- The main plate of a carriage that climbs a column and guides a horizontal boom. 24 a year.
- Datum: the plate's centre; x along the boom, z up.
- It is welded between two horizontal roller carriers, 610 mm apart. These are 710 mm wide.
- Lift drive: shaft at x 74, z -252. Its 88 mm pinion must pass through the plate, and a 90 mm ring on the gearbox centres there. Four M10 screws at x 22 and 126, z -288 and -176.
- Boom drive: shaft at x -300, z -80, with a 66 mm pinion that passes through and shifts up or down by 3 mm to set its mesh. Three M10 screws at (-234, -168), (-335, -168) and (-234, 52).
- Junction box: M5 screws at (-343, -212) and (-247, -282); an 11 mm cable passes at (-322, -247).
- Load: 11.1 kN m in the plate's plane; 2.5 kN at the lift pinion.

The boom's moment lies in the plane of this part, where a flat plate is at its stiffest. At 15 mm thick and 610 high it sees about 12 MPa, and 21 across the lift drive's opening, so thickness is set by the threads: M10 gets 15 mm of steel. The outline is a plain rectangle, 710 x 610, laser-cut from S355.

The lift pinion is 88 mm over its teeth, and a 90 mm opening both passes it and seats the gearbox's centring ring. That seat carries the tooth force, so it is bored after the carriage is welded, when the plate has stopped moving. The boom pinion's opening is 74 mm. It leaves 4 mm round the teeth, 1 more than the mesh adjustment uses.

The M10 holes are laser-cut as 8.5 mm pilots. The M5 holes need 4.2 mm pilots, too small for a laser in 15 mm plate, so these are drilled. All are tapped after welding. A 24 mm hole takes the lift motor's cable with room for a sleeve.

The model, in CadQuery:

```python
"""Saddle plate, drawn flat: the sketch's y is the brief's z, and z = 0 is the face toward the column."""

import cadquery as cq

LARGE = dict(bolt=10, through=[(x, y) for x in (-52, 52) for y in (-36, 76)])  # IEC 63 brake motor
BOOM_Z = 2205
SADDLE_W, SADDLE_H, SADDLE_T, SADDLE_Y = 710, 650, 15, -220
SADDLE_BACK = SADDLE_Y + SADDLE_T
YOKE_T = 20
CABLE_HOLE = 24
HOUSING_T = 6
LIFT_X = 74
LIFT_Z = 1953
LIFT_SHAFT_HOLE = 90
BOOM_DRIVE_X, BOOM_DRIVE_Z, BOOM_SHAFT_HOLE = -300, 2125, 74
ADJUSTER_T = 12
ADJUSTER_BOLTS = [(-88, -66), (-88, 35), (132, -66)]
JUNCTION_X = -295
JUNCTION_Z = 1958
JUNCTION_SCREWS = [(-48, -35), (48, 35)]
LIFT_CABLE_X = -322

LIFT_DRIVE = cq.Plane((LIFT_X, SADDLE_Y - HOUSING_T, LIFT_Z), xDir=(-1, 0, 0), normal=(0, 1, 0))
BOOM_DRIVE = cq.Plane((BOOM_DRIVE_X, SADDLE_BACK + ADJUSTER_T, BOOM_DRIVE_Z), xDir=(0, 0, 1), normal=(0, -1, 0))
JUNCTION_AT = cq.Plane((JUNCTION_X, SADDLE_BACK, JUNCTION_Z), xDir=(1, 0, 0), normal=(0, 1, 0))


def on_saddle(place, points):
    """Points of a place, as they lie on the saddle plate."""
    spots = [place.toWorldCoords(point) for point in points]
    return [(spot.x, spot.z - BOOM_Z) for spot in spots]


plate = (
    cq.Workplane("XY")
    .rect(SADDLE_W, SADDLE_H - 2 * YOKE_T)
    .pushPoints(on_saddle(LIFT_DRIVE, [(0, 0)])).circle(LIFT_SHAFT_HOLE / 2)
    .pushPoints(on_saddle(LIFT_DRIVE, LARGE["through"])).circle(LARGE["bolt"] / 2)
    .pushPoints(on_saddle(BOOM_DRIVE, [(0, 0)])).circle(BOOM_SHAFT_HOLE / 2)
    .pushPoints(on_saddle(BOOM_DRIVE, ADJUSTER_BOLTS)).circle(10 / 2)
    .pushPoints(on_saddle(JUNCTION_AT, JUNCTION_SCREWS)).circle(5 / 2)
    .pushPoints([(LIFT_CABLE_X, JUNCTION_Z - BOOM_Z)]).circle(CABLE_HOLE / 2)
    .extrude(SADDLE_T)
)

result = plate
```
